Motor current has to pass a spinning rotor to reach a driver board. Design the insulator that holds five straight pins, 25.4 mm long, for this. It sees 33 A peaks and a winding at up to 125 °C; 1,000 a year.

Datum: the front plate's inner face and the motor axis, measuring rearward.

- Coils: outer radius 28.9, front ends at 1.6.
- Rotor: radius 34, from 3.7 to 17.6.
- Front housing pocket: 4.4 mm wide at radius 35.9, end centres 26° apart, from 0 to 4.8.
- Rear housing: the same width but 17.4° from 4.8, then a 3.4 mm slot at radius 36.25 from 18.4 to 21.3.
- Board: front face at 23.1. Sockets at radius 36.25: 1.5 mm pins at +8.7, −3.5 and −8.7°, 0.8 mm pins at +4.3 and +0.85°. Angles count from the channel's middle, anticlockwise as seen from the front.

Five leads come from the coils across the rotor's front edge and are soldered to the pin heads. They must never touch the rotor.

Five pins must stay parallel and insulated over a long, narrow path, so the body is moulded round them. PBT with 30 % glass stands the winding's heat, and the V0 grade resists flame.

The stem follows the sockets' arc. It tapers from 3.5 to 3.2 mm, which releases it from the mould and leads it into the 3.4 mm slot. Its inner face at radius 34.5 stays 0.5 mm off the rotor. Round the thick pins at least 0.85 mm of plastic remains, down to the chamfer at the tip.

A wider collar, spanning 26°, can't follow the stem into the rear channel. It is trapped between the housings with 0.1 mm of play. Two feet, 1.7 mm high, hold the solder joints off the front plate.

From the collar a shelf, 14 mm wide and 1.2 mm thick, reaches inward to the coils. The leads lie on it, and it passes 0.8 mm in front of the rotor. All shapes open along the pins, so the mould needs no slides.

The model, in CadQuery:

```python
"""Plug body. The motor plug, moulded round its pins. Its shelf carries the leads over the rotor's edge, and its stem takes the pins past the rotor to the board.

z = 0 lies 2.2 mm in front of the front plate's inner face, and +z points forward. The motor axis is at x = -36.25, and +x points outward."""

import math
import cadquery as cq

EDGE = 0.3  # broken edges and lead-ins
Z_SPIGOT = -7
Z_COVER = -31.5
Z_PLATE = -2.2
END_PLAY = 0.1
TOOTH_SHOE = 29
COIL_PLAY = 0.05
COIL_OUTER = TOOTH_SHOE - 2 * COIL_PLAY
PLUG_AT = 36.25
PLUG_ROOT = 3.5
PLUG_TIP = 3.2
PLUG_SPAN, COLLAR_SPAN, FOOT_D, SHELF_WIDTH = 17.4, 26, 3, 14
Z_SHELF, Z_SHELF_BACK, Z_COLLAR, Z_PLUG_END = -3.9, -5.1, Z_SPIGOT + END_PLAY, -24.5
PHASE_ANGLES, SENSE_ANGLES = (PLUG_SPAN / 2, -3.5, -PLUG_SPAN / 2), (4.3, 0.85)
PHASE_PIN_D = 1.5
SENSE_PIN_D = 0.8


def polar(radius, angle):
    return radius * math.cos(math.radians(angle)), radius * math.sin(math.radians(angle))


def turned(point, angle):
    c, s = polar(1, angle)
    return point[0] * c - point[1] * s, point[0] * s + point[1] * c


def plug_section(width, span, z):
    """A slot about the motor axis, whose ends' centres lie span degrees apart."""
    inner, outer = PLUG_AT - width / 2, PLUG_AT + width / 2
    return (
        cq.Workplane("XY", origin=(-PLUG_AT, 0, z))
        .moveTo(*polar(inner, -span / 2))
        .threePointArc((inner, 0), polar(inner, span / 2))
        .threePointArc(turned((PLUG_AT, width / 2), span / 2), polar(outer, span / 2))
        .threePointArc((outer, 0), polar(outer, -span / 2))
        .threePointArc(turned((PLUG_AT, -width / 2), -span / 2), polar(inner, -span / 2))
        .close()
    )


sections = [
    plug_section(PLUG_ROOT, PLUG_SPAN, Z_COLLAR),
    plug_section(PLUG_TIP, PLUG_SPAN, Z_PLUG_END + EDGE),
    plug_section(PLUG_TIP - 2 * EDGE, PLUG_SPAN, Z_PLUG_END),
]
stem = cq.Workplane(obj=cq.Solid.makeLoft([section.val() for section in sections], True))

# The collar lies between the housings, on two feet that keep the solder joints off the front plate
collar = plug_section(PLUG_ROOT, COLLAR_SPAN, Z_COLLAR).extrude(Z_SHELF - Z_COLLAR)
feet = (
    cq.Workplane("XY", origin=(-PLUG_AT, 0, Z_SHELF))
    .pushPoints([polar(PLUG_AT, way * COLLAR_SPAN / 2) for way in (-1, 1)])
    .circle(FOOT_D / 2)
    .extrude(Z_PLATE - Z_SHELF)
)

shelf_length = PLUG_AT - COIL_OUTER
shelf = (
    cq.Workplane("XY", origin=(-shelf_length / 2, 0, Z_SHELF_BACK))
    .rect(shelf_length, SHELF_WIDTH)
    .extrude(Z_SHELF - Z_SHELF_BACK)
    .edges("|Z")
    .fillet(1)
)

body = stem.union(collar).union(feet).union(shelf)

for angles, diameter in ((PHASE_ANGLES, PHASE_PIN_D), (SENSE_ANGLES, SENSE_PIN_D)):
    pins = (
        cq.Workplane("XY", origin=(-PLUG_AT, 0, 0))
        .pushPoints([polar(PLUG_AT, angle) for angle in angles])
        .circle(diameter / 2)
        .extrude(Z_COVER)
    )
    body = body.cut(pins)

result = body
```
